Background: this part carries a rear castor of a factory robot and passes its load to the chassis.

Seen from the castor's swivel axis:
- The castor's top plate is 86 x 86 mm and 4 mm thick, with 10 mm corners and four 9 mm holes on a 64 mm square. It bolts up from below.
- The chassis wall is a flat vertical steel plate 119 mm to one side.
- An upright 8 mm rib stands on top of this part, on the line from wall to axis, and is welded to the same wall.
- The wheel bears up to 1 kN and trails 40 mm from the axis, in any direction.
- Once the chassis is closed, the upper side can't be reached with a spanner.
- The chassis is welded and coated as one.

Yearly need: 600.

With no access from above, the threads must be in the part itself. That sets the thickness: 8 mm of S235 gives M8 threads 6.4 turns, and screws 12 mm long just fill them through the castor's 4 mm plate.

Alone, the plate would be a weak cantilever. With the wheel trailing outward the lever is 119 + 40 = 159 mm. 1 kN on a section modulus of 86 x 8²/6 = 917 mm³ then gives 173 MPa, too near yield for a wheel that hits floor joints. The rib on top takes most of that bending, so the plate needn't be thicker.

In plan it is the castor's own 86 mm width, run straight on to the wall, where the whole edge can be welded. The outer corners have the castor plate's 10 mm radius. The four holes lie 32 mm off the centre line, clear of the rib. It is laser-cut and tapped, with no bends.

The model, in build123d:

```python
"""Castor shelf."""

from build123d import *

PLATE = 4
HEAVY = 8
KEEL_Y = 67
KEEL_OUT = KEEL_Y + PLATE
CASTOR_Y = 190
CASTOR_PLATE = 86
CASTOR_HOLES = 64
X, Y, Z = Vector(1, 0, 0), Vector(0, 1, 0), Vector(0, 0, 1)
CUT = Mode.SUBTRACT
ON_FLOOR = (Align.CENTER, Align.CENTER, Align.MIN)


def square(pitch, x=0, y=0):
    return [(x + i * pitch / 2, y + j * pitch / 2) for i in (-1, 1) for j in (-1, 1)]


def facing(point, way, across=None):
    """A place whose z axis points along way."""
    way = Vector(way)
    across = across or (Y if abs(way.normalized().X) > 0.9 else X)
    return Plane(origin=point, z_dir=way, x_dir=way.cross(Vector(across)).cross(way)).location


def holes(diameter, points, way, depth):
    with Locations(*[facing(point, way) for point in points]):
        Cylinder(diameter / 2, depth, align=ON_FLOOR, mode=CUT)


def outline(points):
    """A closed sketch through (x, y) or (x, y, corner radius)."""
    with BuildSketch() as sketch:
        with BuildLine():
            Polyline([p[:2] for p in points], close=True)
        make_face()
        for x, y, radius in (p for p in points if len(p) == 3):
            fillet(sketch.vertices().sort_by_distance((x, y, 0))[0], radius)
    return sketch.sketch


def prism(sketch, axis, start, end, mode=Mode.ADD):
    """Extrudes a sketch along "x" (drawn in y, z), "y" (drawn in x, z) or "z" (drawn in x, y)."""
    plane, way = {"x": (Plane.YZ.offset(start), X), "y": (Plane.XZ.offset(-start), Y), "z": (Plane.XY.offset(start), Z)}[axis]
    extrude(plane * sketch, amount=end - start, dir=way, mode=mode)


reach = CASTOR_Y - KEEL_OUT

half = CASTOR_PLATE / 2
with BuildPart() as seat:
    prism(outline([(-half, -half, 10), (reach, -half), (reach, half), (-half, half, 10)]), "z", 0, HEAVY)
    holes(8, square(CASTOR_HOLES), Z, HEAVY)

result = seat.part
```
